- Rides on a shuttle that stops at 15 lanes. It roofs the chip in the shuttle and holds a solenoid that presses the chosen lane's rocker.
- Datum: z = 0 the shuttle's floor, y = 0 the fixed lanes' end, y running down the lanes, x = 0 the lane's middle.
- Shuttle: earthed, 26 wide, y = 0.5 to 24.5, top face z = 3.7, four M3 threads at x = ±9.5, y = 13 and 20.5.
- Chip: body up to 3.6 thick, lead rows 7.62 apart, leads pointing up up to 4.3, static-sensitive.
- Rockers: tops at z = 21, to be pressed at y = −41. Fixed parts fill y < −0.5 up to z = 22, but only up to 18 along the plunger's path; a working rocker's other end rises to 23.
- Solenoid: nose M10 × 1, 6 long; plunger stands 15.5 out at rest, strokes 3.5, pushes with 9 N.
- An M4 sensor looks down at y = 14.
- Cable clip: held by an M4 screw, 6 deep, in the back of the post at x = −7.5, z = 33.3.
- Light, since it accelerates with the shuttle. 100 a year.

Reaching over the rockers from the shuttle calls for a crank shape: a foot on the shuttle, a post, and an arm forwards. I mill it from one aluminium bar, 26 mm wide, so no joint can shift the solenoid.

The arm's top is at z = 37.3. With 15.5 mm of plunger, the tip passes 0.8 mm over the rockers and loses little of its 3.5 mm stroke. The underside at 29.3 clears everything that moves below.

Post and arm are 8 mm thick. Under 9 N, 41 mm out, they bend by about 0.01 mm, so the arm itself costs no stroke. The solenoid's nose threads straight into it.

The foot's underside is the chip's roof. A 6 mm rail runs between the lead rows, with slots 5 mm deep for the leads, and a tapered entry of 0.8 mm over 5 mm catches the chip. Black nickel drains its charge.

The model, in OpenSCAD:

```openscad
// Selector arm.

$fn = 96;
eps = 0.01;

PITCH = 0.7;  // M4
CLEAR = 3.4;  // M3
RAIL_WIDTH = 6;  // the rail between the lead rows
SLOT_WIDTH = 2.5;  // the slots of the leads, which stand up 4.3 at most
SLOT_DEPTH = 5;
GROOVE_WIDTH = 10;  // the channel of the body
BODY_ROOM = 3.7;  // 0.4 higher than the usual 3.3
LEAD_IN = 0.8;  // where the chip enters, the rail is pointed and the roof is ramped
LEAD_IN_LENGTH = 5;
GAP = 0.5;  // between a shuttle and the fixed lanes
INPUT_POCKET = 25;
CARRIAGE_HALF = 13;
NOSE_D = 10;
PUSH_PIN = 15.5;
ROCKER_TOP = 21;
PUSH_Y = -41;
SELECTOR_FOOT = 12;
SELECTOR_TOP = ROCKER_TOP + 0.8 + PUSH_PIN;  // the plunger passes 0.8 over the rockers
SELECTOR_SENSOR = 14;
SELECTOR_POST = 8.5;
SELECTOR_REACH = PUSH_Y - 11;
SELECTOR_THICK = 8;
SELECTOR_HOLES = [for (x = [-9.5, 9.5], y = [13, 20.5]) [x, y]];
SELECTOR_CLIP = [-7.5, SELECTOR_POST, SELECTOR_TOP - SELECTOR_THICK / 2];

back = INPUT_POCKET - GAP;
under = SELECTOR_TOP - SELECTOR_THICK;

// A vertical hole right through the material between z0 and z1.
module drill(d, point, z0, z1) {
    translate([point[0], point[1], z0 - eps])
        cylinder(d = d, h = z1 - z0 + 2 * eps);
}

// A thread to depth, in a core hole that is three pitches deeper and ends in the drill's point.
// Its mouth is at the origin and it goes down along -z.
module tap_blind(size, pitch, depth) {
    core = size - pitch;
    floor_depth = depth + 3 * pitch;
    rotate_extrude()
        polygon([
            [0, eps],
            [0, -floor_depth - core / 2 * tan(20)],
            [core / 2, -floor_depth],
            [core / 2, -depth],
            [size / 2, -depth],
            [size / 2, eps]
        ]);
}

// Two slots leave the rail standing; the rail is pointed at its entry.
module lead_slots(entry, leave, z0, z1) {
    inner = RAIL_WIDTH / 2;
    outer = inner + SLOT_WIDTH;
    translate([0, 0, z0 - eps])
        linear_extrude(z1 - z0 + eps)
            for (s = [0, 1])
                mirror([s, 0])
                    polygon([
                        [outer, entry - eps],
                        [outer, leave + eps],
                        [inner, leave + eps],
                        [inner, entry + LEAD_IN_LENGTH],
                        [inner - LEAD_IN, entry],
                        [inner - LEAD_IN, entry - eps]
                    ]);
}

// The face at z starts `fall` off its height, and reaches it `run` further along y.
module ramp(width, entry, run, z, fall) {
    rotate([90, 0, 90])
        linear_extrude(width, center = true)
            polygon([
                [entry - eps, z - eps],
                [entry + run, z - eps],
                [entry + run, z],
                [entry, z + fall],
                [entry - eps, z + fall]
            ]);
}

module body() {
    rotate([90, 0, 90])
        linear_extrude(2 * CARRIAGE_HALF, center = true)
            polygon([
                [GAP, BODY_ROOM],
                [back, BODY_ROOM],
                [back, SELECTOR_FOOT],
                [SELECTOR_POST, SELECTOR_FOOT],
                [SELECTOR_POST, SELECTOR_TOP],
                [SELECTOR_REACH, SELECTOR_TOP],
                [SELECTOR_REACH, under],
                [GAP, under]
            ]);
}

difference() {
    body();
    lead_slots(GAP, back, BODY_ROOM, BODY_ROOM + SLOT_DEPTH);
    ramp(GROOVE_WIDTH, GAP, LEAD_IN_LENGTH, BODY_ROOM, LEAD_IN);
    translate(SELECTOR_CLIP)
        rotate([-90, 0, 0])
            tap_blind(4, PITCH, 7.5);
    drill(NOSE_D, [0, PUSH_Y], under, SELECTOR_TOP);
    for (p = SELECTOR_HOLES)
        drill(CLEAR, p, BODY_ROOM, SELECTOR_FOOT);
    drill(4, [0, SELECTOR_SENSOR], BODY_ROOM, SELECTOR_FOOT);
}
```
